In a drone's pod, each of two longerons hangs from the wing's spar box. The box has two upright plates with their inner faces 72 mm apart, and stands on a 6 mm plywood floor. The piece wanted joins both plates just above that floor. One M5 x 10 screw comes through each plate, which is 3 mm thick, 10 mm above the floor, and one M6 x 16 bolt comes up midway between the plates, through 1.5 mm of longeron wall and the floor. Batteries and payload pull down on each bolt with about 0.7 kN at 3 g. Nuts couldn't be reached once the box is closed. We need 120 a year.

With no room for nuts, the piece has to hold all three threads itself. A length of 20 mm square 6061 bar does so: sawn to 72 mm it just fills the gap, so the plates clamp on its ends without bending in. Drilling and tapping in a jig is the only other work.

An M6 hole runs right through the middle; the bolt has 8.5 mm of thread left after wall and floor. Each end has an M5 thread 8 mm deep in an 11 mm hole, which stops well short of the cross hole.

Stress doesn't set the size. As a beam, 700 N x 72 / 4 = 12.6 N m on the drilled section's 930 mm³ is about 14 MPa. The 20 mm puts the end screws 10 mm above the floor when the bar lies on it.

The model, in FreeCAD:

```python
"""Hanger. Lies on the floor between the plates, with a longeron bolted up to it. The origin is the bar's centre, 10 mm above the floor."""

import FreeCAD as App
import Part
from FreeCAD import Vector

SIDES = (-1, 1)
PITCH = {3: 0.5, 4: 0.7, 5: 0.8, 6: 1, 8: 1.25, 10: 1.5}
BLOCK_WIDTH = 72
BLOCK_TAP = (8, 11)  # thread and drilled depth
HANGER = 20


def facing(at, way):
    """A place whose z points that way."""
    return App.Placement(Vector(*at), App.Rotation(Vector(0, 0, 1), Vector(*way)))


def turned(*outline):
    """A piece of revolution about z, from its corners (diameter, z)."""
    points = [Vector(d / 2, 0, z) for d, z in outline]
    profile = Part.Face(Part.makePolygon(points + points[:1]))
    return profile.revolve(Vector(0, 0, 0), Vector(0, 0, 1), 360)


def tapped(d, thread, drilled):
    """A blind tapped hole below z = 0, with the drill's point."""
    core = d - PITCH[d]
    return turned((0, 0), (d, 0), (d, -thread), (core, -thread), (core, -drilled), (0, -drilled - 0.3 * core))


bar = Part.makeBox(BLOCK_WIDTH, HANGER, HANGER, Vector(-BLOCK_WIDTH / 2, -HANGER / 2, -HANGER / 2))
bar = bar.cut(Part.makeCylinder(3, HANGER, Vector(0, 0, -HANGER / 2)))
for side in SIDES:
    hole = tapped(5, *BLOCK_TAP)
    hole.Placement = facing((side * BLOCK_WIDTH / 2, 0, 0), (side, 0, 0))
    bar = bar.cut(hole)

result = bar
Part.show(result)
```
